Where cables pass through the wall of a moving robot arm, they must be gripped so that all the flexing happens in the free loop outside. The wall is cast, 10 mm thick, and the opening is an oval of 96 × 50 mm, left as cast. At the opening near the elbow the wall slopes: it falls by 20 mm from one end of the oval to the other, and is bowed by 4 mm.

Three cables go through side by side, in this order: 7, 10 and 8 mm. They already have their plugs on, and a fitter must be able to change one without disturbing the others. The arm works indoors in carton dust, and swings all day. Each robot has two such openings, so we need 400 a year.

The part must fill a rough cast opening and hold three cables, so it should be soft and a little too big. I cut it from 20 mm EPDM sheet, as an oval of 99 × 53 mm: 1.5 mm of squeeze all round, which takes up the casting's unevenness.

It is twice as thick as the wall. The 5 mm that stand out on each side aren't squeezed, so they stay wider than the opening and keep the grommet from creeping out.

In the sloping wall the grommet must be pushed in aslant, at 12°, so that it follows the wall. Set level, it would catch only 2 mm of the wall at one end. Aslant, the wall's bow still leaves at least 3 mm standing out on each side. The opening is 98 mm long along the slope, which leaves only about 0.4 mm of squeeze at each end, so there the long edges, with their full 1.5 mm, do the holding.

The holes match the cables at 7, 10 and 8 mm, 22 mm apart, with at least 13 mm of rubber between them. From each hole a 2 mm slit runs to the long edge. With the grommet out of the wall, a cable with its plug on is laid in sideways while the others stay in their holes. Back in place, the opening narrows the slits. No screws or clamps are needed.

CAD program (CadQuery, mm):

```python
"""Arm grommet."""

import cadquery as cq

WRIST_CABLES = (7, 10, 8)
UPPER_WINDOW = (96, 50)
GROMMET_FIT = 3
GROMMET_T, GROMMET_PITCH, GROMMET_SLIT = 20, 22, 2
opening = UPPER_WINDOW

grommet = (
    cq.Workplane("XY")
    .slot2D(*(size + GROMMET_FIT for size in opening))
    .extrude(GROMMET_T)
)
for k, d in enumerate(WRIST_CABLES, -1):
    cable = cq.Workplane("XY").center(k * GROMMET_PITCH, 0).circle(d / 2).extrude(GROMMET_T)
    slit = (
        cq.Workplane("XY")
        .center(k * GROMMET_PITCH, opening[1] / 2)
        .rect(GROMMET_SLIT, opening[1])
        .extrude(GROMMET_T)
    )
    grommet = grommet.cut(cable.union(slit))

result = grommet
```
